The pump lever of our press needs a holder for its removable handle. The handle is a 20 mm steel tube, 525 long. Two L-shaped notches in its end slip over a 4 mm spring pin and lock with a 25° twist; the notches' far side is 9 mm from the end.

Your part is welded on top of two upright 4 mm plates, whose inner faces are 16.6 apart. Taking the pump pin as datum, the plates run from 9 in front of it to 37 behind, and the handle's axis is 24 above it. The user may push with 450 N at the handle's free end, up and down all day, with oily hands. The handle must go in without fitting work. Yearly need: 1,500.

A piece of precision steel tube is already the right shape. I take 27 x 3 in S355, which welds well; its 21 bore gives the 20 mm handle half a millimetre all round without machining. It is painted after welding.

The length is 68. A 4 mm hole for the spring pin goes straight across, 8 from the rear end, so the notched handle sits 67 deep. At 450 N the handle bears on the mouth with 450 × 525 / 67 = 3.5 kN.

The tube reaches from 40 behind the pump pin to 28 in front, so 19 mm stands out beyond the plates. There the bending stress is 3,500 × 19 / 1,225 mm³ = 54 MPa, which is low. A shorter tube would raise the force at the mouth and let the handle wag more.

The model, in FreeCAD:

```python
"""Socket tube.

Z runs along the handle's axis, from the rear end (40 behind the pump pin and 24 above it) to the mouth in front.
X is parallel to the pump pin.
"""

import FreeCAD as App
import Part
from FreeCAD import Vector

TOMMY_D = 4
SOCKET_D = 27
SOCKET_WALL = 3
SOCKET_L = 68
SOCKET_STOP = 8


def tube(d, bore, length):
    piece = Part.makeCylinder(d / 2, length)
    if bore:
        piece = piece.cut(Part.makeCylinder(bore / 2, length))
    return piece


tommy_hole = Part.makeCylinder(
    TOMMY_D / 2, 2 * SOCKET_D, Vector(-SOCKET_D, 0, SOCKET_STOP), Vector(1, 0, 0)
)

socket = tube(SOCKET_D, SOCKET_D - 2 * SOCKET_WALL, SOCKET_L).cut(tommy_hole)

result = socket
Part.show(result)
```
